- Upper floor of a bench autosampler, under its top cover. Power supply and injection valve hang from it.
- In mm: x from the mid-plane, y rearward. Top face 351 above the bench.
- It rests on the back's flange, M3 at (0/±160, 210.5), and on the syringe panel, M3 at (156, -82).
- The front housing is screwed down on it, M3 at (±110, -115).
- Supply, 0.34 kg: M3 at (-127.5/-22.5, 106.5/183.5).
- Valve with motor, allow 2 kg: four M3 in a rectangle of 30 x 21 about (132.3, 65.7), its long side at 45° between +x and +y.
- Top cover, 0.7 kg: it stands on the deck with four pads, 16 in diameter, at (±165, -60/180). Inside of its side walls: x ±178.5.
- With the deck in place, fitters still tie tubes and cables to mounts, 19 square, on the bay's roof below: (-110, 10), (0, -30), (100, -30).
- The whole instrument may weigh 17 kg; 800 are built yearly.

The load is light, (2 + 0.34 + 0.7) x 9.81 = 30 N with the top cover, but it acts over a span of 292 mm between the syringe panel's screw and the rear ones. A flat sheet would sag and tremble there. I use 1.52 mm steel with both side edges folded down 15 mm. The folds run front to back, along the span, where they stiffen it most.

A window of 250 x 140 mm lies over the three cable mounts, so tubes can be tied down from above after the deck is on. It also saves 250 x 140 x 1.52 mm of steel, about 0.4 kg of the 17 kg.

The laser cuts all holes in one set-up. The valve's four holes lie at 45° beside the window, in uncut sheet near the right-hand fold. The two points for the front housing have pressed-in nuts, because its screws come from above and a loose nut below would be hard to hold. The deck is hidden inside the housing, so zinc plating is enough.

The model, in CadQuery:

```python
"""Deck. x and y as in the brief; z = 0 is the sheet's underside, 349.48 above the bench."""

import cadquery as cq

SEAM = -92
SHEET = 1.52
REAR = 220.5
INSIDE = 176
BROW_SCREWS = [(-110, -115), (110, -115)]
DECK_SCREWS = [(-160, REAR - 10), (0, REAR - 10), (160, REAR - 10), (156, SEAM + 10)]
CLINCH_D = 4.2
SUPPLY = (-75, 145)  # x, y
SUPPLY_HOLES = [(x, y) for x in (-52.5, 52.5) for y in (-38.5, 38.5)]
VALVE_AT = (151, 47, 275)
BRACKET_HOLES = [(x, z) for x in (-15, 15) for z in (-16, -37)]


def window(w, h, at, r):
    return (
        cq.Workplane("XY")
        .box(w, h, SHEET, centered=(True, True, False))
        .edges("|Z")
        .fillet(r)
        .translate((*at, 0))
    )


def block(half_width, top, r):
    """Block from y = -70 to 165 and up from z = -15, its long top edges rounded."""
    return (
        cq.Workplane("XY", origin=(0, 47.5, -15))
        .box(2 * half_width, 235, top + 15, centered=(True, True, False))
        .edges("|Y and >Z")
        .fillet(r)
    )


VALVE = cq.Plane(origin=VALVE_AT, xDir=(1, 1, 0), normal=(1, -1, 0))
HANGER_SCREWS = [VALVE.toWorldCoords((x, 0, z)).toTuple()[:2] for x, z in BRACKET_HOLES]
SUPPLY_SCREWS = [(SUPPLY[0] + x, SUPPLY[1] + y) for x, y in SUPPLY_HOLES]

# sheet with square bends of inner radius SHEET
folded = block(INSIDE, SHEET, 2 * SHEET).cut(block(INSIDE - SHEET, 0, SHEET))

deck = (
    window(340, 342, (0, 47), 4)
    .union(folded)
    .cut(window(250, 140, (-15, -15), 10))
    .faces(">Z")
    .workplane(origin=(0, 0, 0))
    .pushPoints(DECK_SCREWS + SUPPLY_SCREWS + HANGER_SCREWS)
    .hole(3.4)
    .faces(">Z")
    .workplane(origin=(0, 0, 0))
    .pushPoints(BROW_SCREWS)
    .hole(CLINCH_D)
)

result = deck
```
